Each drive wheel of a mower needs a support that closes the hole in the chassis wall, holds the gearmotor and carries the wheel's shaft near the wheel. With two per mower, that is 40,000 a year.

Measure along the axle from the mower's centre plane. The chassis offers a flat pad at 146 with a 53 mm hole and four 4.2 mm screws at ±37 lengthwise and ±14 in height. The gearbox sits inside against the same plane. It is 52 across, with a 32 mm pilot 2.8 high and four M5 threads on a 44 mm circle. Its shaft is 12 mm. The turning hub begins at 211.

Use a 6001 bearing (12 x 28 x 8) and a 12 x 28 x 7 lip seal. The tyre's middle runs at 233, and a bump puts 180 N on it. Mud and water outside, electronics inside.

The bearing goes as far out as hub and seal allow, at 193 to 201, with the seal outside it up to 210. Taking the gearbox face as the other support, a bump loads the bearing with 180 x 87/51 = 307 N.

That force bends the barrel at the flange with 307 N x 46.5 mm = 14 N m. With 34.8 mm outside and 29 mm inside, the barrel sees about 7 MPa. Moulded PA6-GF30 carries that without corrosion. Two webs, fore and aft of the barrel, stiffen it against lengthwise knocks.

Shaft, bearing and gearbox must line up, and moulded seats with draft would not. The gearbox's pilot and the bearing's seat are therefore bored in one set-up from the flange side, where the bearing also goes in, up to a shoulder. The seal's seat is bored from outside.

The flange is 4.5 mm thick. A groove in it takes a 54 x 2 O-ring against the pad, outside the motor's screws and inside the chassis screws. The motor's screws go in from the wet side, through 5.3 mm holes within that ring, so each needs an M5 bonded seal, 9 mm across, under its head.

The part in CadQuery (millimetres):

```python
"""Axle housing. The gearbox's pilot and the one outboard bearing are bored in line; the gearbox locates the shaft lengthwise."""

import math
import cadquery as cq

SIDES = (1, -1)  # both ways from the axle
CLEAR = 4.5
PRESS = 0.09
FLANGE_AT, FLANGE_T, FLANGE_SCREWS = 146, 4.5, [(i * 37, j * 14) for i in SIDES for j in SIDES]
AXLE_BEARING_AT, BEARING_W, AXLE_SEAL_AT, BARREL_END, SEAT_D = 193, 8, 203, 210, 28  # bearing 6001-2RS; seal 12 x 28 x 7 in an H8 seat to DIN 3760
DRIVE_PCD = 44
DRIVE_PILOT = 32
PILOT_L = 3


def slope(degrees):
    return math.tan(math.radians(degrees))


def turned(profile):
    """A solid of revolution about z from corners (r, z)."""
    return cq.Workplane("XZ").polyline(profile).close().revolve(360, (0, 0, 0), (0, 1, 0))


face, shoulder = FLANGE_AT + FLANGE_T, AXLE_BEARING_AT + BEARING_W
flange_plane = cq.Workplane("XY", origin=(0, 0, FLANGE_AT))

# flange
flange_outline = (
    cq.Sketch()
    .polygon([(44, 19), (0, 38), (-44, 19), (-44, -19), (0, -38), (44, -19), (44, 19)])
    .vertices("<X or >X")
    .fillet(6)
    .reset()
    .vertices("<Y or >Y")
    .fillet(50)
    .reset()
)
flange = flange_plane.placeSketch(flange_outline).extrude(FLANGE_T, taper=1)

# barrel, drafted toward its end
barrel_r = 33.6 / 2
barrel = turned([
    (0, face),
    (barrel_r + (BARREL_END - face) * slope(0.6), face),
    (barrel_r, BARREL_END),
    (0, BARREL_END),
])

# one web across the barrel makes both ribs; a cone slopes their outer ends
rib_top = AXLE_BEARING_AT + 2
rib_cone = turned([(0, face), (40, face), (40 - (rib_top - face) * slope(29), rib_top), (0, rib_top)])
ribs = (
    cq.Workplane("XY", origin=(0, 0, face))
    .rect(84, 2.4)
    .extrude(AXLE_BEARING_AT - face, taper=0.6)
    .intersect(rib_cone)
)

# pilot, drafted bore, bearing seat, shoulder and seal seat, with lead-ins at both ends
pilot_r = (DRIVE_PILOT + 0.03) / 2
pilot_mouth_r = (DRIVE_PILOT + 0.9) / 2
pilot_end = FLANGE_AT + PILOT_L
bore_r = (SEAT_D + 0.1) / 2
bearing_r = (SEAT_D - PRESS) / 2
seal_r = SEAT_D / 2
seal_mouth_r = (SEAT_D + 0.7) / 2
bore = turned([
    (0, FLANGE_AT),
    (pilot_mouth_r, FLANGE_AT),
    (pilot_r, FLANGE_AT + (pilot_mouth_r - pilot_r) / slope(35)),
    (pilot_r, pilot_end),
    (bore_r + (AXLE_BEARING_AT - pilot_end) * slope(0.6), pilot_end),
    (bore_r, AXLE_BEARING_AT),
    (bearing_r, AXLE_BEARING_AT),
    (bearing_r, shoulder),
    (seal_r - 2, shoulder),
    (seal_r - 2, AXLE_SEAL_AT),
    (seal_r, AXLE_SEAL_AT),
    (seal_r, BARREL_END - (seal_mouth_r - seal_r) / slope(25)),
    (seal_mouth_r, BARREL_END),
    (0, BARREL_END),
])

groove = flange_plane.circle(29.6).circle(26.8).extrude(1.5)  # for the O-ring 54 x 2
flange_holes = flange_plane.pushPoints(FLANGE_SCREWS).circle(CLEAR / 2).extrude(FLANGE_T)
drive_holes = flange_plane.polarArray(DRIVE_PCD / 2, 45, 360, 4).circle(5.3 / 2).extrude(FLANGE_T)

housing = (
    flange.union(barrel)
    .union(ribs)
    .cut(bore)
    .cut(groove)
    .cut(flange_holes)
    .cut(drive_holes)
)

result = housing
```
